- Left wall of a fixed cover over a robot arm, behind a cabinet. Fitters need an opening of at least 250 x 1,500 mm through it, shut by a clear pane in use.
- Datum: y from the cabinet's front, z from the floor.
- Floor sheet's top at z = 239, roof's underside at 2,045; cabinet's rear at y = 970, the cover's end at 1,400.
- The cabinet's wall has an upper corner of radius 298, centred at y = 670, z = 1,806; no gap may stay behind it.
- Tabs on the cabinet, with holes at y = 1,000, z = 450, 1,072.5 and 1,695, each ±30.
- Two slide rails outside carry about 200 N of moving hood; screws at y = 1,003 and 1,377, z = 263 and 2,021.
- A 40 mm square post, 1,710 long, stands in the rear edge, its middle at z = 1,142.
- 100 a year.

Everything lies in one plane, so this is one laser-cut sheet of DC01. At 3.04 mm it takes clinch nuts, which give the tabs M6 and the rails and pane M5 threads without anyone reaching inside.

The main field is 428 mm wide and fills the height between floor and roof. At the top it runs forward to y = 830, from z = 1,790 up. There it laps the cabinet's round shoulder by at least 10 mm and closes the corner behind it.

The window is 278 x 1,670 mm with corners of radius 40. It leaves 76 mm in front for the tabs' nuts, and 34 between itself and the post. Eight M5 nuts round it hold the pane. The rear edge is cut back by 40 mm over the post's length, so the post stands in the sheet's plane, is welded along it, and stiffens the edge that the window weakens.

The part in CadQuery (millimetres):

```python
"""Tunnel side. Drawn in the cell's y and z."""

import cadquery as cq

SKIN = 2.28
DOOR_T = 3.04
SLAB = 15.88
CLINCH = {4: (5.4, 7.9, 2), 5: (6.4, 8.7, 2), 6: (8.7, 11, 4)}  # self-clinching nuts give thin sheet its threads: hole, body, height
NUT_HOLE = {d: sizes[0] for d, sizes in CLINCH.items()}
CAB_D = 970
BASE_TUBE = (80, 80, 8)
LONG_TUBE = (80, 140, 8)
DECK = SLAB + BASE_TUBE[1] + LONG_TUBE[1]
GUARD = (555, 1945, 130, 75)
GUARD_Z = 1072.5
GUARD_TOP = GUARD_Z + GUARD[1] / 2
TAB_Y = 1000
TAB_Z = (450, 1072.5, 1695)
TAB_PITCH = 60
TRACK_EAR = 187
TUNNEL_Y = (CAB_D + 2, 1400)
GUSSET_Y, GUSSET_Z = (830, 865), (1790, 1880)  # left and right: sheet fills the corners behind the cabinet's round shoulders
TUNNEL_WINDOW, TUNNEL_PANE, TUNNEL_WINDOW_Y, TUNNEL_TRACK_Y = (278, 1670, 40), (338, 1712, 10), 1187, 1190  # with the hood run out this pane unscrews, as the service hatch
GUARD_POST = (40, 40, 3)
GUARD_POST_L = 1710
HOOD_GAP = 4
HOOD_Z = (DECK - HOOD_GAP - SKIN, GUARD_TOP + HOOD_GAP + 2 * SKIN)
HOOD_MID = sum(HOOD_Z) / 2
HOOD_TRACK_Z = 879
SIDES = (-1, 1)
TUNNEL_PANE_HOLES = [(s * (TUNNEL_PANE[0] / 2 - 18), z) for s in SIDES for z in (-645, -215, 215, 645)]


def grid(dx, dy, x=0, y=0):
    return [(x + i * dx / 2, y + j * dy / 2) for j in SIDES for i in SIDES]


def block(xs, ys, zs):
    size = [b - a for a, b in (xs, ys, zs)]
    return cq.Workplane("XY").box(*size, centered=False).translate((xs[0], ys[0], zs[0]))


TAB_NUTS = [(TAB_Y, z + s * TAB_PITCH / 2) for z in TAB_Z for s in SIDES]
TUNNEL_NUTS = {6: TAB_NUTS, 5: [(TUNNEL_WINDOW_Y + u, HOOD_MID + v) for u, v in TUNNEL_PANE_HOLES] + grid(2 * TRACK_EAR, 2 * HOOD_TRACK_Z, TUNNEL_TRACK_Y, HOOD_MID)}

window = (
    cq.Workplane("XY")
    .center(TUNNEL_WINDOW_Y, HOOD_MID)
    .rect(*TUNNEL_WINDOW[:2])
    .extrude(DOOR_T)
    .edges("|Z")
    .fillet(TUNNEL_WINDOW[2])
)

side = (
    block(TUNNEL_Y, (DECK + DOOR_T, GUARD_TOP), (0, DOOR_T))
    .union(block((GUSSET_Y[0], TUNNEL_Y[0]), (GUSSET_Z[0], GUARD_TOP), (0, DOOR_T)))
    .cut(window)
    .cut(block((TUNNEL_Y[1] - GUARD_POST[1], TUNNEL_Y[1]), [HOOD_MID + s * GUARD_POST_L / 2 for s in SIDES], (0, DOOR_T)))  # for the post
)
for d, spots in TUNNEL_NUTS.items():
    side = side.faces(">Z").workplane(origin=(0, 0, 0)).pushPoints(spots).hole(NUT_HOLE[d])

result = side
```
